Wide, short slides in an injection mould tend to skew, and a fixed key under the middle of each must keep them straight. The slide has a groove in its sole, 20.05 mm wide and 5.5 deep, that ends in 6 mm corner radii 148 mm from the mould's centre when shut; its body begins at most 73 mm from that centre when shut and 108 when open. The sole runs 0.5 mm above the mould plate. The mould hangs so that the slide's 12 kg bear sideways on the key, and cores 109 mm to either side must stay within 0.15 mm of square when shut, with 0.02 mm of play where the key is let into the plate. Twenty a year, greased.

Only length resists skew here, since the groove fixes the width. I make the key 58 mm long and 20 wide, and set it from 83 to 141 mm, just short of where the groove's corner radii begin. Shut, all 58 mm are engaged. With 0.05 mm of play in the groove and 0.02 in the plate, the outer cores can stray 0.07 x 109 / 58 = 0.13 mm. Open, 33 mm remain in the groove.

It is phosphor bronze, milled from bar, because it rubs on a steel slide. Of its 10 mm height 4.5 are let into the plate, which takes the side force off the screws, and 5 reach into the groove. The slide's weight, about 120 N on at least 33 x 5 mm, is under 1 MPa.

Two countersunk M5 screws hold it down. Two shallow upright flutes in each flank carry grease to the faces that rub.

The model, in CadQuery:

```python
"""Centre key, lying along X; the origin is in the middle of its underside, 112 mm from the mould's centre."""

import cadquery as cq

CLEAR = {5: 5.5, 6: 6.6, 8: 9, 10: 11, 12: 13.5}
SINK_D = 11.8
GREASE_W, GREASE_DEPTH = 3.2, 0.5  # grease grooves in the bronze running faces
KEY_GROOVES = [-10, 10]
KEY_W = 20
KEY_L = 58
KEY_T = 10
KEY_PROUD = 5
KEY_SCREWS = [-20, 20]


def strip(length, width, thickness, screws):
    """A bronze strip whose countersunk screws lie below its top face."""
    return (
        cq.Workplane("XY")
        .box(length, width, thickness, centered=(True, True, False))
        .faces(">Z")
        .workplane(origin=(0, 0, thickness))
        .pushPoints([(x, 0) for x in screws])
        .cskHole(CLEAR[5], SINK_D, 90)
    )


KEY_FLUTES = [(x, s * ((KEY_W + GREASE_W) / 2 - GREASE_DEPTH)) for x in KEY_GROOVES for s in (-1, 1)]

key = (
    strip(KEY_L, KEY_W, KEY_T, KEY_SCREWS)
    .faces(">Z")
    .workplane(origin=(0, 0, KEY_T))
    .pushPoints(KEY_FLUTES)
    .circle(GREASE_W / 2)
    .cutBlind(-KEY_PROUD)
)

result = key
```
